Design the right-hand half of the case that holds a spraying drone's flight controller; the halves meet at the mid-plane, x = 0. With x outward, y rearward and z up from the ground, the controller's end lies at x = 75, centred on y = −224, 66 mm wide, from z = 364 to 388. Its last 6 mm wear a soft cushion, to be squeezed from 3.5 to 3 mm on all five sides. An 18 mm tube at x = 88, sloping down forward at 36°, carries the case by M5 screws at (y, z) = (−193, 307) and (−242, 272), which enter spacers between the halves. A hood is screwed on from below at x = 22, at (−292, 385) and (−164, 430). Its inner ridge, at x = 61, rises from z = 445 at y = −260 to 464 at y = −200, and its sides fall outward at about 50°. Leads of 5 mm leave front and rear; 2,000 a year.

Splitting the case at the mid-plane lets every inner feature face the mould's opening, so this half is one PC-ABS moulding with 2.5 mm walls, 3.4 mm in the roof's bevel, and no side cores for its shelves.

Two shelves 30 mm apart hold the controller's 24 mm plus 3 mm of cushion above and below. Short ribs press fore and aft, and two stops at x = 78 press on the end. Closing the halves therefore squeezes the cushions without any screws of their own.

The upper part is 95 mm deep to take the controller. Below, the wall steps in to x = 79, where it lies flat against the tube and takes the two screws. The roof's outer edge is bevelled at 45°, because a square corner would meet the hood's falling side. Two ears, 3.5 mm thick with 4 mm holes, reach out to the hood's screws, and half-notches in the joint let the leads out.

CAD program (CadQuery, mm):

```python
"""Right box: the left one mirrored, so the brief's outward x is -x here."""

import math
import cadquery as cq

ARM_Z, FRAME_Y = 395, 8  # height of the arm axes; middle of the frame
BEAM_OUT = 134
BEAM_LOW = -42
BEAM_DRAFT = 1
BOARD_T = 1.6
FC_L, FC_W, FC_Y, FC_Z = 150, 66, -224, 367
CASE_H = 21
CASE_LID = 2
FC_BOARD = 6
FOAM_T = 1
CUSHION_T = 3
CUSHION_GRIP = 6
HOOD_BOSSES, HOOD_BOSS_X = [(-292, 385), (-164, 430)], 22
NOSE_X = 88
NOSE_D = 18
NOSE_SLOPE = 36
NOSE_KNEE = -46
NOSE_BOLTS = (72, 132)
BOX_HALF, BOX_WALL = 95, 2.5
BOX_SIDE = [(-270, 407), (-262, 282), (-176, 345), (-183, 443)]


def sin(degrees):
    return math.sin(math.radians(degrees))


def cos(degrees):
    return math.cos(math.radians(degrees))


def tan(degrees):
    return math.tan(math.radians(degrees))


def outline(points, r, inset):
    """A sketch through (y, z), counterclockwise, with every side moved in by inset."""
    flat, moved = [cq.Vector(*p) for p in points], []
    for k, p in enumerate(flat):
        a, b = (p - flat[k - 1]).normalized(), (flat[(k + 1) % len(flat)] - p).normalized()
        moved.append(p + cq.Vector(-a.y - b.y, a.x + b.x) * (inset / (1 + a.dot(b))))
    return cq.Sketch().polygon([*moved, moved[0]]).vertices().fillet(r - inset).reset()


def drafted(points, length, draft, r, inset=0):
    """An outline extruded along x from the middle plane, narrowing by the draft."""
    near = outline(points, r, inset)
    far = outline(points, r, inset + length * tan(draft))
    return cq.Workplane("YZ").placeSketch(near, far.moved(cq.Location((0, 0, length)))).loft(ruled=True)


def block(w, h, y, z, x0, x1, draft):
    """A w by h rectangle around (y, z), extruded from x0 to x1, narrowing by the draft."""
    less = 2 * abs(x1 - x0) * tan(draft)
    return (
        cq.Workplane("YZ", origin=(x0, y, z))
        .rect(w, h)
        .workplane(offset=x1 - x0)
        .rect(w - less, h - less)
        .loft(ruled=True)
    )


LID_LOW = -FOAM_T - CASE_LID
FC_LEAD_Z = FC_BOARD + BOARD_T + 2.7
CUSHION_FROM = FC_L / 2 - CUSHION_GRIP
KNEE_DROP = BEAM_LOW - NOSE_KNEE
NOSE_CORNER = (
    FRAME_Y - BEAM_OUT - KNEE_DROP * sin(BEAM_DRAFT) - NOSE_D / 2 * cos(BEAM_DRAFT),
    ARM_Z + BEAM_LOW - KNEE_DROP * cos(BEAM_DRAFT) + NOSE_D / 2 * sin(BEAM_DRAFT),
)
BOX_BOLTS = [
    (NOSE_CORNER[0] - along * cos(NOSE_SLOPE), NOSE_CORNER[1] - along * sin(NOSE_SLOPE))
    for along in NOSE_BOLTS
]
BOX_STEP, EAR_T = NOSE_X - NOSE_D / 2, 3.5
BOX_KEEL = [
    (BOX_SIDE[1][0] + 0.5, BOX_SIDE[1][1] + 20),
    (BOX_SIDE[1][0] + 2, 243),
    (BOX_SIDE[2][0] + 1, 304),
    (BOX_SIDE[2][0] - 1, BOX_SIDE[2][1] + 10),
]


def box_body(wall=0):
    """The half on the +x side."""
    (y0, z0), (y1, z1) = BOX_SIDE[0], BOX_SIDE[3]
    roof = cq.Plane(
        origin=(BOX_HALF - 15 - wall, y0, z0 - wall),
        xDir=(1, 0, -1),
        normal=(1, -(z1 - z0) / (y1 - y0), 1),
    )
    above = cq.Workplane(roof).rect(600, 600).extrude(200)
    body = drafted(BOX_SIDE, BOX_HALF - wall, 0.7, r=6, inset=wall).cut(above)
    return body.union(drafted(BOX_KEEL, BOX_STEP - wall, 0.7, r=6, inset=wall))


def box_room():
    low, high, rib = FC_Z + LID_LOW - CUSHION_T, FC_Z + CASE_H + CUSHION_T, 2.4
    room = box_body(BOX_WALL)
    # shelves, ribs and stops that squeeze the flight controller's cushions
    for z in (low - rib / 2, high + rib / 2):
        room = room.cut(block(100, rib, FC_Y, z, CUSHION_FROM, BOX_HALF, -0.6))
    for y in (-1, 1):
        for k in (1, 2):
            room = room.cut(
                block(
                    20, rib - 0.6,
                    FC_Y + y * (FC_W / 2 + CUSHION_T + 10), low + (high - low) * k / 3,
                    CUSHION_FROM, BOX_HALF, -0.6,
                )
            )
        room = room.cut(
            block(rib, high - low + 2, FC_Y + y * 23, (low + high) / 2, BOX_HALF, FC_L / 2 + CUSHION_T, 0.6)
        )
    # lead ways
    for y, z in ((BOX_SIDE[2][0] - 2, FC_Z + FC_LEAD_Z), (BOX_SIDE[1][0], 310)):
        room = room.union(block(14, 22, y, z, 0, 12, 2))
    return room


def make_left_box():
    box = box_body()
    for y, z in HOOD_BOSSES:  # ears for the hood
        box = box.union(
            block(38, EAR_T + 0.4, y + math.copysign(10, FC_Y - y), z - EAR_T / 2, 0, HOOD_BOSS_X + 9, 0.5)
        )
    box = box.cut(box_room())
    bolts = cq.Workplane("YZ").workplane(offset=BOX_STEP - 4).pushPoints(BOX_BOLTS).circle(5.5 / 2).extrude(5)
    box = box.cut(bolts)
    for y, z in HOOD_BOSSES:
        box = box.cut(cq.Workplane("XY", origin=(HOOD_BOSS_X, y, z + 1)).circle(4 / 2).extrude(-(EAR_T + 2)))
    return box


result = make_left_box().mirror("YZ")
```
